- Carries the bristles of a side brush that sweeps dirt from room edges under a robot vacuum.
- Heights z run from the robot's top face toward the floor, which is at 75; radii from the brush's axis.
- Drive: a 5 mm square shaft that ends at z 66.8, tapped by a 2.2 mm screw with a 4.2 mm head.
- It turns in a round dish of radius 14.8. A felt washer in the dish has its face at z 61.5. The belly round the dish bulges to z 67.6.
- Bristles: three nylon bundles, 2.8 mm across and 120° apart, leaving the part at radius 30 and z 70.5.
- Torque: 0.03 N m running, 0.1 N m stalled; 150 rpm.
- It strikes chair legs and skirtings all day and must not mark them.
- The owner changes it with a screwdriver.
- 200,000 a year.

It must grip a square shaft yet be kind to furniture. TPE of 55 Shore D does both: at 0.1 N m the square's corners press with about 3 × 100 / (5.1 × 5²) = 2.4 MPa, which this grade holds.

The hub is moulded over the bundles, with 7 mm of each inside its arm, so there is no glue to fail. The three arms are 5.2 × 4.8 mm and reach radius 30. They span z 68.1 to 72.9, which clears the belly's bulge by 0.5 mm and the floor by 2.1 mm.

In the middle a domed cap of radius 13.8 runs 1 mm inside the dish, leaving hair little room to creep in. The cap is hollow with a skin of about 1.8 mm, round a central boss that holds the square and ends 0.2 mm off the felt. The screw's head sits in a recess over 1.8 mm of material.

CAD program (CadQuery, mm):

```python
"""Brush hub."""

import math

import cadquery as cq

DRAFT = 0.6
SHUT_OFF = 3  # the lean of an edge along which the mould's halves shut on each other
CLEAR = 2.5
HEAD_ROOM = 5.6
FLOOR = 75
BRUSH_HUB_R = 13.8
BRUSH_ARM_R = 30
BRUSH_Z = 61.7
TUFT_Z = 70.5
TUFT_D = 2.8
TUFT_ROOT = 7
BRUSH_SQUARE = 5


def lean(height, angle=DRAFT):
    """How far a drafted side moves over a height."""
    return height * math.tan(math.radians(angle))


def boss(d, tip, root):
    """A round boss about z, d across at the tip."""
    height = root - tip
    return cq.Workplane(obj=cq.Solid.makeCone(d / 2, d / 2 + lean(height), height, cq.Vector(0, 0, tip)))


BRUSH_ARM, BRUSH_SEAT, BRUSH_SCREW_Z = (5.2, 4.8), 66.8, 68.6
ARM_ANGLES = (0, 120, 240)


def dome(inset):
    r, top = BRUSH_HUB_R - inset, TUFT_Z + 0.6 - inset
    profile = (
        cq.Sketch()
        .polygon([(0, BRUSH_Z), (r, BRUSH_Z), (r - 0.2, top), (0, top), (0, BRUSH_Z)])
        .vertices(">>X[-2]")
        .fillet(9 - inset)
    )
    return cq.Workplane("XZ").placeSketch(profile).revolve(360, (0, 0), (0, 1))


w, h = BRUSH_ARM
arm = (
    cq.Workplane("YZ", origin=(4, 0, TUFT_Z))
    .rect(w, h)
    .extrude(BRUSH_ARM_R - 4)
    .edges("|X")
    .fillet(1.2)
    .intersect(
        cq.Workplane("XZ")
        .polyline([(3, 60), (40, 60), (40, 80), (16, TUFT_Z + h / 2 + 0.1), (3, TUFT_Z + 0.3)])
        .close()
        .extrude(9, both=True)
    )
)

foot = w / 2 + lean(TUFT_Z - BRUSH_Z, SHUT_OFF)
web = (
    cq.Workplane("YZ", origin=(5, 0, 0))
    .polyline([(-foot, BRUSH_Z), (foot, BRUSH_Z), (w / 2, TUFT_Z), (-w / 2, TUFT_Z)])
    .close()
    .extrude(BRUSH_HUB_R - 5)
    .intersect(
        cq.Workplane("XY", origin=(0, 0, BRUSH_Z + 2.5))
        .circle(BRUSH_HUB_R - 0.25)
        .extrude(TUFT_Z - BRUSH_Z - 2.5)
    )
)

tuft_root = (
    cq.Workplane("YZ", origin=(BRUSH_ARM_R - TUFT_ROOT, 0, TUFT_Z))
    .circle(TUFT_D / 2)
    .extrude(TUFT_ROOT + 1.5)
)

hub = dome(0)
for angle in ARM_ANGLES:
    for part in (arm, web):
        hub = hub.union(part.rotate((0, 0, 0), (0, 0, 1), angle))

hub = hub.cut(dome(1.8).cut(boss(9.5, BRUSH_Z, FLOOR)))

square_depth = BRUSH_SEAT - (BRUSH_Z - 1)
square_mouth = BRUSH_SQUARE + 0.05 + 2 * lean(square_depth)
hub = (
    hub.cut(
        cq.Workplane("XY", origin=(0, 0, BRUSH_Z - 1))
        .rect(square_mouth, square_mouth)
        .extrude(square_depth, taper=DRAFT)
    )
    .cut(cq.Workplane("XY", origin=(0, 0, BRUSH_Z)).circle(CLEAR / 2).extrude(FLOOR - BRUSH_Z))
    .cut(boss(HEAD_ROOM, BRUSH_SCREW_Z, FLOOR))
)

for angle in ARM_ANGLES:
    hub = hub.cut(tuft_root.rotate((0, 0, 0), (0, 0, 1), angle))

result = hub
```
